A 400 N gas spring stands up the robot's folding steering tiller. Design the lug that holds its eye; the same piece must serve at both ends, so we need 600 a year.

At one end it belongs to the tiller's stem, a steel box tube 50 × 30 × 2 mm, open at the foot. The eye's axis lies 15 mm below the tube's end, and the lug may use the 26 mm of free width inside. At the other end it belongs to the flat underside of a 10 mm steel beam, with the axis 25 mm below it.

The eye turns on a shoulder screw, 6 mm with an M5 thread. The first 2.4 mm below the shoulder are a plain neck, and the thread ends at 9.5 mm. The eye's middle is 3.5 mm from the lug's face. The spring pushes at about 22° to the beam.

One flat piece does both jobs if it is 25 mm from hole to end: it butts against the beam, and laps 10 mm into the tube for its weld. Laser-cut S235, tapped M5, needs no folding.

The thickness comes from the screw. Its neck wastes 2.4 mm, so 8 mm of plate leaves 5.6 mm of thread, a little over one diameter.

The width is 18 mm, round about the hole, which leaves 4 mm a side in the tube for welding. At the beam the bending in the plate's plane is 400 × cos 22° × 25 = 9.3 N m, or 21 MPa on 8 × 18 mm. The eye stands 7.5 mm off the plate's middle, which adds 2.8 N m of twist, about 10 MPa of shear. Together they stay under 40 MPa, low enough for a welded root that is always loaded.

The model, in OpenSCAD:

```openscad
// Return lug. Carries an eye of the tiller's gas spring.

$fn = 96;

return_lug = [18, 25, 8];

wide = return_lug[0];
reach = return_lug[1];
thick = return_lug[2];
eye_d = 5;
eps = 0.01;

difference() {
    linear_extrude(thick)
        union() {
            circle(d = wide);
            translate([-wide / 2, 0])
                square([wide, reach]);
        }
    translate([0, 0, -eps])
        cylinder(d = eye_d, h = thick + 2 * eps);
}
```
